Design the plate that joins two forks to the lift carriage of a pallet stacker, 300 a year. y is from the centreline and z from the floor, forks down.

- In front, each fork has two upright walls that join you, at y = 110 to 130 and 270 to 290 on either side. The forks' decks start at z = 82, and below that the walls run back under you to your rear face.
- Behind, two roller cheeks join you at y = ±203 to 218, up to z = 462.
- Each fork carries 700 kg, centred 675 mm ahead of your front face.
- Two chains pull up with 7.5 kN each at y = ±72, 13 mm behind your rear face. Their 20 mm anchor lugs sit at z = 290 to 310, with M12 nuts above and below that need a spanner. Each lug has a tongue, 49.6 mm wide, that reaches 14 mm into you, and a 16 mm wing on either side of it that is welded to your rear face.
- Behind: a junction box, two M4 screws at y = -68 and 24, z = 215. In front: two switches, M4 at y = ±200 ± 34, z = 135. Four 4 mm leads pass through.
- Stay below z = 500.

Fork walls, cheeks and lugs all stand square to the plate, so a flat 20 mm plate of S355, laser-cut, serves. It's 580 mm wide, out to the forks' outer walls, and runs from z = 82 to 470, which gives fork walls and cheeks long vertical welds.

The cheeks stand between each fork's two walls, so the fork moment crosses only a short width of plate. The chain pull bends the plate in its own plane: 7.5 kN x 128 mm on a depth of 388 mm gives about 2 MPa.

That leaves room for two windows, 50 x 76 mm with R10 corners, at the chain lugs. An M12 nut 13 mm behind the plate would leave under 3 mm for a spanner. The window opens 28 mm above and below the lug. The lug's tongue fills its width with 0.2 mm to spare a side, and the wings find solid plate beside it.

The M4 threads are blind, 10 mm deep, so no screw comes out on the other face. Four 14 mm holes pass the leads.

The part in CadQuery (millimetres):

```python
"""Carriage plate, lying on its rear face: x runs across from the centreline (the brief's y), y up from the floor (its z), and z forward from the rear face."""

import math
import cadquery as cq

FORK_Y = 200
FORK_W = 180
FORK_TOP = 90
DECK_T = 8
PLATE_T = 20
PLATE_TOP = 470
SHEAVE_Y = 72
PULLEY_Y = -22
LUG_Z, LUG_T, LUG_WINDOW = 290, 20, (50, 76)  # the window in the carriage plate leaves room for the anchor's nuts and a spanner
JUNCTION_Z, SEATING_Z = 215, 135
PITCH = {3: 0.5, 4: 0.7, 5: 0.8, 6: 1, 8: 1.25, 10: 1.5, 12: 1.75, 16: 2}
POINT = math.tan(math.radians(31))  # of a 118 degree drill


def tapped(m, depth):
    """A blind tapped hole, drilled past its tap: mouth at the origin, running up z."""
    drill_r = round(m - PITCH[m] + 0.001, 1) / 2
    drill_depth = depth + 3 * PITCH[m]
    return (
        cq.Workplane("XZ")
        .polyline([
            (0, 0),
            (m / 2, 0),
            (m / 2, depth),
            (drill_r, depth),
            (drill_r, drill_depth),
            (0, drill_depth + drill_r * POINT),
        ])
        .close()
        .revolve(360, (0, 0), (0, 1))
    )


DECK_Z = FORK_TOP - DECK_T
JUNCTION_SCREWS = [(PULLEY_Y + dy, JUNCTION_Z) for dy in (-46, 46)]
SEATING_SCREWS = [(s * FORK_Y + dy, SEATING_Z) for s in (1, -1) for dy in (-34, 34)]
SEATING_LEAD, TIP_LEAD = (FORK_Y - 25, SEATING_Z + 62), (FORK_Y - 52, 122)

y = FORK_Y + FORK_W / 2
plate = (
    cq.Workplane("XY")
    .moveTo(0, (DECK_Z + PLATE_TOP) / 2)
    .rect(2 * y, PLATE_TOP - DECK_Z)
    .extrude(PLATE_T)
    .edges("|Z")
    .edges(">Y")
    .fillet(4)
)

windows = (
    cq.Workplane("XY")
    .pushPoints([(s * SHEAVE_Y, LUG_Z + LUG_T / 2) for s in (1, -1)])
    .rect(*LUG_WINDOW)
    .extrude(PLATE_T)
    .edges("|Z")
    .fillet(10)
)
leads = (
    cq.Workplane("XY")
    .pushPoints([(s * px, py) for s in (1, -1) for px, py in (SEATING_LEAD, TIP_LEAD)])
    .circle(14 / 2)
    .extrude(PLATE_T)
)
plate = plate.cut(windows).cut(leads)

screw_hole = tapped(4, 10)
for px, py in JUNCTION_SCREWS:
    plate = plate.cut(screw_hole.translate((px, py, 0)))
for px, py in SEATING_SCREWS:
    plate = plate.cut(screw_hole.mirror("XY").translate((px, py, PLATE_T)))

result = plate
```
